Grippers of several kinds must bolt to a palletizing robot's tool axis by ISO 9409-1-80-6-M8: six M8 on 80 mm, a 50 H7 centring bore and an 8 mm dowel. This part adapts that pattern to a strain wave reducer. The reducer's output face is 68 mm across, with six M6 threads on 36 mm and a 6 mm dowel hole 28 mm from the axis, in line with one of the threads; its fixed case, 84 mm across, ends 3 mm above that face. The joint carries a 23 kg carton at 2 g with its gripper, and 98 Nm at peak. Grippers are changed often, indoors. 200 a year.

Two bolt circles have to share one disc without getting in each other's way. The M6 screws lie inside the centring bore: it is 6.5 deep, and their heads are sunk another 6.5 below its floor, so a gripper's centring ring never meets them. At 98 Nm each has to hold 98 / 0.018 / 6 = 0.9 kN by friction, and the dowel fixes the angle.

The disc is 100 across and 18 thick over the output face. A rim round it rises 2 mm and centres the flange on the 68 mm output, still 1 mm below the fixed case. The M8 threads run through the rim, 20 mm long, which helps with frequent changes. They are open at the top, with the fixed case 1 mm above: a gripper's screws may reach 20 mm into the flange and no further, or they press on the case, jam the axis and leave the gripper loose.

C45 gives threads and dowel holes that wear better than mild steel or aluminium. Turning makes both centring diameters true to each other; drilling, tapping and reaming follow.

The part in build123d (millimetres):

```python
"""Tool flange. Z = 0 is the face that the gripper meets; Z points up, to the reducer's output face at Z = 18."""

from math import cos, radians, sin
from build123d import *

CLEAR = {3: 3.4, 4: 4.5, 5: 5.5, 6: 6.6, 8: 9, 10: 11, 12: 13.5}
SINK = {5: 10, 6: 11, 8: 14, 10: 18}  # counterbores for socket heads
LEAD = 0.5
SNUG = 0.02
WAVE_OUT_D = 68
WAVE_OUT_PCD = 36
TOOL_D, TOOL_T, TOOL_PCD, TOOL_BORE, TOOL_RECESS = 100, 18, 80, 50, 6.5  # ISO 9409-1-80-6-M8


def polar(at, reach, angle):
    return (at[0] + reach * cos(radians(angle)), at[1] + reach * sin(radians(angle)))


def circle_of(count, across, start=0):
    return [polar((0, 0), across / 2, start + 360 * k / count) for k in range(count)]


WAVE_OUT_SCREWS = circle_of(6, WAVE_OUT_PCD)
WAVE_OUT_DOWEL = [(-28, 0)]
TOOL_SCREWS, TOOL_DOWEL = circle_of(6, TOOL_PCD, 30), [(TOOL_PCD / 2, 0)]
HANGING = (Align.CENTER, Align.CENTER, Align.MAX)


def half_section(*points, edge=LEAD):
    """A turned piece's half section from (diameter, z), anticlockwise; its outside corners are chamfered."""
    points, out = [Vector(d / 2, 0, z) for d, z in points], []
    for before, here, after in zip(points[-1:] + points, points, points[1:] + points[:1]):
        come, go = (here - before).normalized(), (after - here).normalized()
        sharp = edge and here.X and come.X * go.Z - come.Z * go.X > 0.99 and min((here - before).length, (after - here).length) > 2 * edge
        out += [here - come * edge, here + go * edge] if sharp else [here]
    return Face(Wire.make_polygon(out))


def drill(places, z, d, depth, lead=0, side=1, on=Plane.XY):
    """Holes from the face at height z: downward, or upward with side = -1."""
    with Locations(*[on.location * Location((x, y, z), (0 if side > 0 else 180, 0, 0)) for x, y in places]):
        Cylinder(d / 2, depth, align=HANGING, mode=Mode.SUBTRACT)
        if lead:
            Cone(d / 2, d / 2 + lead, lead, align=HANGING, mode=Mode.SUBTRACT)


def counterbore(places, z, size, through, sunk, side=1):
    drill(places, z, CLEAR[size], through, side=side)
    drill(places, z, SINK[size], sunk, side=side)


with BuildPart() as p:
    revolve(half_section((20, TOOL_RECESS), (TOOL_BORE, TOOL_RECESS), (TOOL_BORE, 0), (TOOL_D, 0), (TOOL_D, TOOL_T + 2), (WAVE_OUT_D, TOOL_T + 2), (WAVE_OUT_D, TOOL_T), (20, TOOL_T)), Axis.Z)
    counterbore(WAVE_OUT_SCREWS, TOOL_RECESS, 6, TOOL_T - TOOL_RECESS, 6.5, -1)
    drill(TOOL_SCREWS, 0, 8, TOOL_T + 2, side=-1)
    drill(TOOL_DOWEL, 0, 8 - SNUG, 9, LEAD, -1)
    drill(WAVE_OUT_DOWEL, TOOL_T, 6 - SNUG, 8)

result = p.part
```
